A breaker's opening springs are held back by a lever that swings on a 5 mm pin: it keeps a spring-loaded nose from moving forward, and is itself kept from turning by a small catch. From the pin's axis, the nose's edge lies 2.1 mm up and 8.5 mm forward, and its flat face runs on upward, leaning 20 degrees forward; it is 3 mm thick and pushes square to that face with 200 N. The catch offers a flat edge 5 mm behind the axis, from 20 to 22 mm below it, and should carry no more than 60 N; once the catch moves away, the nose must throw the lever aside even if the grease has dried, and a light spring 13 mm below the axis, pushing forward, brings it back. Make 2,000 a year.

The lever is a bell crank, so a small force at the catch can hold a large one at the nose. The lip overlaps the nose by 1.5 mm. There the nose's push passes 5.6 mm from the axis and gives 200 x 5.6 = 1,120 N mm. The tail reaches 20.8 mm down and overlaps the catch by 0.8 mm, so it bears 20.4 mm below the axis on average, and the catch carries 1,120 / 20.4 = 55 N.

The 20 degree slant makes the hook let go by itself. Friction at the lip acts on about 7.3 mm, and the pin adds its share. I estimate release up to a friction of 0.45, to be tested with dry grease.

At 3 mm thick the hook matches the nose. Stresses are low; wear on two narrow edges decides the material. I cut it by laser from 16MnCr5, ream the eye to 5.1 mm and case-harden to 58 HRC, 0.4 mm deep, which leaves a tough core. Lip and tail are ground last, since their places set the overlap.

The model, in FreeCAD:

```python
"""Latch hook. A bell crank: its lip holds the nose of the cradle, the spring-loaded part; its tail lies on the trip catch, and its spring pushes the tail forward.

Places (_AT) are the breaker's own: up, then forward. The finished hook has its pin's axis along X through the origin, with up as +Y and forward as +Z.
"""

import FreeCAD as App
import Part
from FreeCAD import Vector

SHEET = 2
PARTING = 62
FRAME_PIN_HOLE = 5.1
CRADLE_AT = Vector(142, 93, 0)
CRADLE_T = 3
BEAK_R = 53
BEAK_ARC = (30, 52)
PAWL_AT, PAWL_HUB, PAWL_UNDER, PAWL_LIP, PAWL_TAIL = Vector(94, 58, 0), 5.5, 7, 5, 3  # the latch hook
NOSE_SLANT, NOSE_L, NOSE_OVERLAP = 20, 3, 1.5
CATCH_OVERLAP = 0.8
TRIP_BAR_AT = Vector(73, PARTING, 0)
BLADE_YS = (-5, -1)
CATCH_R = 9


def turned(v, angle):
    return App.Rotation(Vector(0, 0, 1), angle).multVec(v)


def on_beak(r, below):
    """A point of the cradle's beak, so many degrees backward from straight below its pivot."""
    return CRADLE_AT + turned(Vector(-r, 0, 0), below)


NOSE_AT, NOSE_WAY = on_beak(BEAK_R, BEAK_ARC[0]), turned(Vector(1, 0, 0), NOSE_SLANT)
LIP_AT = NOSE_AT + NOSE_WAY * NOSE_OVERLAP
CROWN_AT = LIP_AT + turned(NOSE_WAY, 90) * PAWL_LIP
TAIL_AT = TRIP_BAR_AT + Vector(BLADE_YS[1] + SHEET - CATCH_OVERLAP, -CATCH_R, 0)
stock = 0

tip, lip, hub = TAIL_AT - PAWL_AT - Vector(0, stock, 0), LIP_AT - PAWL_AT - turned(NOSE_WAY, 90) * stock, PAWL_HUB
crown, throat = CROWN_AT - PAWL_AT, lip - NOSE_WAY * NOSE_L
step = [tip + Vector(PAWL_TAIL, 0, 0), Vector(tip.x + PAWL_TAIL, -PAWL_UNDER, 0)]
front, back = [Vector(hub, -PAWL_UNDER, 0), Vector(hub, 1, 0)], [crown - NOSE_WAY * hub, Vector(-hub - 1, 4, 0)]

# drawn flat in XY, with its thickness centred on z = 0
side = Part.makePolygon([tip, *step, *front, throat, lip, crown, *back, tip + Vector(0, PAWL_TAIL + stock, 0), tip])
hook = Part.Face(side).translated(Vector(0, 0, -CRADLE_T / 2)).extrude(Vector(0, 0, CRADLE_T))
for corners, r in ((front + back, 3), ([*step, throat], 0.5)):
    edges = [e for e in hook.Edges if any(e.CenterOfMass.distanceToPoint(corner) < 0.01 for corner in corners)]
    hook = hook.makeFillet(r, edges)
hook = hook.cut(Part.makeCylinder(FRAME_PIN_HOLE / 2, CRADLE_T + 2, Vector(0, 0, -CRADLE_T / 2 - 1)))

# stand it up in the YZ plane: x to y, y to z, z to x
hook.Placement = App.Placement(Vector(0, 0, 0), App.Rotation(Vector(1, 1, 1), 120))

result = hook
Part.show(result)
```
